A small outrunner motor on a camera drone needs a fixed base that carries its stator and bearings. Heights are from the mounting face. Below it lies a 3 mm plate with a Ø7.7 pilot hole; four M2 screws on a 12 mm circle come up through it and end 3 mm above the face. The stator has a 7.6 mm bore and a Ø9.2 yoke, is 7 mm long and starts at 5.7 mm; its coils hang down to 4.2 mm. Two 3 × 6 × 2.5 mm bearings have their outer faces at −1 and 13.2 mm, and a Ø20 rotor turns above 4.9 mm. Three Ø1.5 leads pass down on one side, 6.2 to 6.6 mm from the axis and midway between two screws. Thrust is 3.6 N upward, peak torque 79 mN·m, and the coils shed about 10 W. We need 2,000 a year.

Both bearings must line up, and the coils' heat has to reach the foot, so this is one piece of 7075-T6, turned and then milled.

Each bearing seat is Ø5.99, a light press on the 6 mm ring. The Ø5 bore between them leaves a step that stops both bearings and takes the thrust from the lower one. The tube outside is Ø7.56, which leaves a thin glue film in the stator's bore and 0.78 mm of wall round the upper bearing. A Ø8.8 shoulder sets the stator's height and stays under its yoke, clear of the coils.

The foot is 3 mm thick, so the M2 screws fill its threads and end short of the coils. Peak torque is only 79 / (4 × 6) = 3.3 N per screw. Milling leaves four lobes 4 mm wide, and the leads pass between two of them. A Ø7.6 pilot, 1 mm deep, centres the base in the plate.

CAD program (CadQuery, mm):

```python
"""Motor base."""

import cadquery as cq

MOTOR_D = 20
FOOT_PCD, FOOT_T, FOOT_LOBE, FOOT_HUB, FOOT_BLEND = 12, 3, 4, 9.2, 1.7   # four M2 on a 12 mm circle
PILOT_D, PILOT_L = 7.6, 1
SHOULDER_D, TUBE_D, TUBE_TOP, TUBE_BORE = 8.8, 7.56, 13.2, 5
BEARING_OD = 6
BEARING_W = 2.5
BEARING_SEAT = BEARING_OD - 0.01                # N7
STATOR_Z = 5.7
LEAD_IN = 0.3


def turned(profile):
    """A solid of revolution about z from (radius, z) corners."""
    return cq.Workplane("XZ").polyline(profile).close().revolve(360, (0, 0, 0), (0, 1, 0))


BASE_OUTSIDE = [(PILOT_D / 2 - LEAD_IN, -PILOT_L), (PILOT_D / 2, LEAD_IN - PILOT_L), (PILOT_D / 2, 0), ((FOOT_PCD + FOOT_LOBE) / 2, 0),
                ((FOOT_PCD + FOOT_LOBE) / 2, FOOT_T), (SHOULDER_D / 2, FOOT_T), (SHOULDER_D / 2, STATOR_Z), (TUBE_D / 2, STATOR_Z),
                (TUBE_D / 2, TUBE_TOP - LEAD_IN), (TUBE_D / 2 - LEAD_IN, TUBE_TOP)]
SEAT_LEAD = 0.15


def make_foot(lobe=FOOT_LOBE):
    """The cross-shaped foot, its lobes blended into the hub."""
    length = FOOT_PCD + lobe - 0.2
    inner = FOOT_HUB / 2 + 0.1
    return (
        cq.Workplane("XY")
        .circle(FOOT_HUB / 2).extrude(FOOT_T)
        .union(cq.Workplane("XY").slot2D(length, lobe).extrude(FOOT_T))
        .union(cq.Workplane("XY").slot2D(length, lobe, 90).extrude(FOOT_T))
        .edges("|Z")
        .edges(cq.selectors.BoxSelector((-inner, -inner, -1), (inner, inner, FOOT_T + 1)))
        .fillet(FOOT_BLEND)
        .rotate((0, 0, 0), (0, 0, 1), 45)
    )


def make_motor_base():
    seat, step = BEARING_SEAT / 2, TUBE_BORE / 2
    blank = turned([*BASE_OUTSIDE, (seat + SEAT_LEAD, TUBE_TOP), (seat, TUBE_TOP - SEAT_LEAD), (seat, TUBE_TOP - BEARING_W), (step, TUBE_TOP - BEARING_W),
                    (step, BEARING_W - PILOT_L), (seat, BEARING_W - PILOT_L), (seat, SEAT_LEAD - PILOT_L), (seat + SEAT_LEAD, -PILOT_L)])
    waste = cq.Workplane("XY").circle(MOTOR_D / 2).extrude(FOOT_T).cut(make_foot())
    holes = cq.Workplane("XY").polarArray(FOOT_PCD / 2, 45, 360, 4).circle(1).extrude(FOOT_T)
    return blank.cut(waste).cut(holes)


result = make_motor_base()
```
